- Drives a ball nut along a linear axis: 500 mm/s at 3,000 rpm, 540 N and 0.95 N m at peak. Datum: the thrust shoulder at 0, with + towards the far end.
- Nut: bore 13, 53 long, with 2.381 balls on a 12.4 pitch circle, right-handed. Its middle travels from 44 to 255. It is filled before the shaft is turned in, far end first.
- Motor end, from 0 to -17.5: a 3.5 collar and two bearings of 8 bore. Then an M8 x 1 locknut, 9 long, then a coupling of 6 bore.
- Far end: a bearing of 6 bore, 5 wide, starting at 299, held by a DIN 6799 clip for a 5 mm groove. The shaft may reach 308.
- Greased, some dust. A seal beyond each end of the nut has two helical teeth, one for each groove of a two-start screw, which run there with a gap of 0.15.
- 1,200 a year.

500 mm/s at 50 turns a second means a lead of 10. The groove is a pointed arch of 1.3 radius, which touches the ball at 45 degrees. The shaft has two starts: the nut's balls run in one, the seals' teeth in both.

The bar is 12 mm with an induction hardened skin 2 deep. The groove goes about 1 deep, so about 1 mm of hard steel stays beneath it. Turning the ends down to 8 takes the skin away, which leaves the M8 x 1 thread in the tough core. Groove and ends are hard-turned with no quench afterwards, so the lead keeps its accuracy. The journals are then ground and the groove polished.

The 6 mm input end, 11 long, is the weakest in torsion: 16 x 950 / (π x 6³) = 22 MPa. 

The far end has a 1.1 chamfer, to just below the groove's root, so that it enters the filled nut without catching a ball. A short 8 mm shoulder there sets the bearing at 299.

The model, in FreeCAD:

```python
"""Screw shaft. Along z from the shoulder of the fixed end. The nut uses one of its two starts."""

import FreeCAD as App
import Part
from FreeCAD import Vector
from math import atan, cos, degrees, pi, radians, sin, sqrt, tan

EDGE = 0.5
LEAD_IN = 0.3
RAIL_L = 300
SCREW_D, LEAD, STARTS = 12, 10, 2
NUT_BALL = 2.381
BALL_CIRCLE_R, GROOVE_ARC = 6.2, 1.3
ENTRY_CHAMFER = 1.1  # to below the groove's root, at the end that is turned into the nut
JOURNAL_D = 8
LOCK_THREAD_L = 10
LOCK_CHAMFER = 0.6
INPUT_D, INPUT_L = 6, 11  # h7, for the coupling
TAIL_D, TAIL_L, TAIL_SHOULDER_D, TAIL_SHOULDER_L = 6, 7.5, 8, 1.5
CLIP_GROOVE_D = 5
CLIP_GROOVE_W = 0.8
CENTRE_D = 2
FIXED_BEARING = (JOURNAL_D, 22, 7)  # 708A, a matched and opposed pair
TAIL_BEARING = (TAIL_D, 15, 5)  # 696ZZ
COLLAR_L = 3.5
FIXED_X = -1
LEAD_ANGLE = degrees(atan(LEAD / (2 * pi * BALL_CIRCLE_R)))
SHOULDER_X = FIXED_X + COLLAR_L
JOURNAL_L = COLLAR_L + 2 * FIXED_BEARING[2]
GROOVED_L = RAIL_L - SHOULDER_X
SIDES = (1, -1)


def turned(*corners):
    """A solid of revolution about z from its (radius, z) corners."""
    points = [Vector(r, 0, z) for r, z in corners]
    outline = Part.Face(Part.makePolygon(points + points[:1]))
    return outline.revolve(Vector(0, 0, 0), Vector(0, 0, 1), 360)


def arch_shift(arc, ball):
    """How far the centre of a flank lies behind and beside the ball's, so that they touch at 45 degrees."""
    return (arc - ball / 2) * cos(radians(45))


def pointed_arch(arc, ball):
    """A ball groove about the ball's centre, with its point to +x."""
    shift = arch_shift(arc, ball)
    half = sqrt(arc**2 - shift**2)
    return Part.Wire([
        Part.Arc(Vector(-s * half - shift, 0, 0), Vector(-shift, s * (arc - shift), 0), Vector(s * half - shift, 0, 0)).toShape()
        for s in SIDES
    ])


def along_helix(section, way=1):
    """A section swept square to the balls' right-handed helix about z; its +x points outward (way 1) or inward (-1)."""
    path = Part.Wire(Part.makeHelix(LEAD, LEAD, BALL_CIRCLE_R).Edges)
    along = Vector(0, cos(radians(LEAD_ANGLE)), sin(radians(LEAD_ANGLE)))
    outward = Vector(way, 0, 0)
    section.Placement = App.Placement(Vector(BALL_CIRCLE_R, 0, 0), App.Rotation(outward, along.cross(outward), along, "ZXY"))
    return path.makePipeShell([section], True, True)


def groove_turn(way):
    """One turn of the ball groove: way -1 points into the screw, +1 into the nut."""
    return along_helix(pointed_arch(GROOVE_ARC, NUT_BALL), way=way)


thread_end = -JOURNAL_L - LOCK_THREAD_L
start, tail = thread_end - INPUT_L, GROOVED_L + TAIL_SHOULDER_L
clip, end = tail + TAIL_BEARING[2], tail + TAIL_L
centre_depth = CENTRE_D / 2 / tan(radians(30))
turn = groove_turn(-1)
shaft = turned(
    (0, start + centre_depth), (CENTRE_D / 2, start),
    (INPUT_D / 2 - EDGE, start), (INPUT_D / 2, start + EDGE), (INPUT_D / 2, thread_end),
    (JOURNAL_D / 2 - LOCK_CHAMFER, thread_end), (JOURNAL_D / 2, thread_end + LOCK_CHAMFER), (JOURNAL_D / 2, 0),
    (SCREW_D / 2 - LEAD_IN, 0), (SCREW_D / 2, LEAD_IN), (SCREW_D / 2, GROOVED_L - ENTRY_CHAMFER), (SCREW_D / 2 - ENTRY_CHAMFER, GROOVED_L),
    (TAIL_SHOULDER_D / 2, GROOVED_L), (TAIL_SHOULDER_D / 2, tail), (TAIL_D / 2, tail),
    (TAIL_D / 2, clip), (CLIP_GROOVE_D / 2, clip), (CLIP_GROOVE_D / 2, clip + CLIP_GROOVE_W), (TAIL_D / 2, clip + CLIP_GROOVE_W),
    (TAIL_D / 2, end - LEAD_IN), (TAIL_D / 2 - LEAD_IN, end),
    (CENTRE_D / 2, end), (0, end - centre_depth),
)
for k in range(STARTS):
    strand = turn.rotated(Vector(0, 0, 0), Vector(0, 0, 1), 360 * k / STARTS)
    for first in (-1, 0):
        shaft = shaft.cut([strand.translated(Vector(0, 0, n * LEAD)) for n in range(first, int(GROOVED_L / LEAD) + 1, 2)])

result = shaft
Part.show(result)
```
